The cell of a night viewer is changed in the dark, with gloves, so its screw cap matters. Measure from the open end of the metal battery sleeve, rearward positive.

- Sleeve: male thread M21 x 1 from −6.1 to 0; a 1 mm O-ring in a 19.9 mm groove from −7.7 to −6.1; a 24.6 mm flange whose rear face is at −8.2. Its end face, bored 17.3, is nickel plated.
- The cell ends at 0. A spring behind it stands on a metal seat with an 11 mm flange and a pin 3.02 mm in diameter, 2 mm long. The cap must hold that flange with its back at 7.0.
- The cap carries 60 mA from seat to sleeve.
- A rubber tether, 1.5 mm thick with a 5.2 mm hole, must stay on the cap's rear while the cap turns.

IP67; 2,000 a year.

This cap is turned from aluminium 6061 and black anodised. The faces that pass current are masked: the shoulder that lands on the sleeve's end, and the seat's hole and floor.

The mouth is bored 21.5 mm, which squeezes the O-ring 20 %. It stops 0.2 mm short of the sleeve's flange, so the cap always tightens on the bare shoulder and contact is sure. Behind the thread and its relief, a 17.3 mm pocket 7 mm deep holds the spring. A blind 3 mm hole takes the seat's pin as a press fit and opens no path for water.

For gloves, the 24.6 mm outside has 80 hobbed serrations about 0.7 mm deep. They still leave 0.9 mm of wall over the seal bore.

A stud turned on the rear has a neck 5 mm in diameter and 1.8 mm long, so the tether turns freely. Its 7 mm head has a cone that lets the rubber stretch over.

The model, in CadQuery:

```python
"""Battery cap.

Its mouth lies on z = 0 and z runs rearward, so the sleeve's open end, the brief's datum, is at z = 8.
Names that end in _X are stations along the same axis, on which the sleeve's open end is at 33.5.
"""

import math
import cadquery as cq

EDGE = 0.25  # chamfer of turned corners
CELL_BORE = 17.3
SLEEVE_END_X = 33.5
CAP_THREAD = (21, 1)
CAP_SEAL_BORE = 21.5
SEAT_PIN_D = 3
SEAT_PIN_L = 2
CAP_FLOOR_X = 40.5
FLANGE_END_X, CAP_X, CAP_D, SERRATION_END_X, SERRATIONS, SERRATION_MODULE = 25.3, 25.5, 24.6, 35.3, 80, 0.3
DOME_D, DOME_X, DOME_END_X, STUD_D, STUD_X, STUD_END_X, STUD_NECK_D = 20, 36.8, 43.5, 7, 45.3, 46.7, 5


def tan(angle):
    return math.tan(math.radians(angle))


def battery_cap_turning():
    # (diameter, station) up the outside, then down the inside
    profile = [
        (CAP_D, CAP_X),
        (CAP_D, SERRATION_END_X),
        (DOME_D, DOME_X),
        (DOME_D, DOME_END_X),
        (STUD_NECK_D, DOME_END_X),
        (STUD_NECK_D, STUD_X),
        (STUD_D, STUD_X),
        (STUD_D, STUD_END_X - 0.7),
        (STUD_NECK_D, STUD_END_X),
        (0, STUD_END_X),
        (0, CAP_FLOOR_X + SEAT_PIN_L + 1),
        (SEAT_PIN_D, CAP_FLOOR_X + SEAT_PIN_L + 1),
        (SEAT_PIN_D, CAP_FLOOR_X),
        (CELL_BORE, CAP_FLOOR_X),
        (CELL_BORE, SLEEVE_END_X),
        (CAP_THREAD[0] + 0.1, SLEEVE_END_X),
        (CAP_THREAD[0] + 0.1, SLEEVE_END_X - 1.6),
        (CAP_THREAD[0], SLEEVE_END_X - 1.6),
        (CAP_THREAD[0], FLANGE_END_X + 2.3),
        (CAP_SEAL_BORE, FLANGE_END_X + 2.3),
        (CAP_SEAL_BORE, CAP_X),
    ]
    return (
        cq.Workplane("XZ")
        .polyline([(d / 2, x - CAP_X) for d, x in profile])
        .close()
        .revolve(360, (0, 0, 0), (0, 1, 0))
        # outer rim of the dome
        .edges()
        .filter(lambda e: e.Center().z > DOME_END_X - CAP_X - 0.1 and e.Length() > 3 * DOME_D)
        .fillet(1)
        .faces("<Z")
        .edges()
        .chamfer(EDGE)
    )


depth = 2.5 * SERRATION_MODULE
outer_width = SERRATION_MODULE * (math.pi / 2 + 2.5 * tan(20))
inner_width = outer_width - 2 * depth * tan(20)

groove = (
    cq.Workplane("XY")
    .polyline([
        (-depth / 2, -inner_width / 2),
        (depth / 2, -outer_width / 2),
        (depth / 2, outer_width / 2),
        (-depth / 2, inner_width / 2),
    ])
    .close()
    .extrude(DOME_X - CAP_X)
    .val()
)
serrations = (
    cq.Workplane("XY")
    .polarArray(SERRATION_MODULE * SERRATIONS / 2, 180 / SERRATIONS, 360, SERRATIONS)
    .eachpoint(lambda loc: groove.moved(loc), True)
)

result = battery_cap_turning().cut(serrations)
```
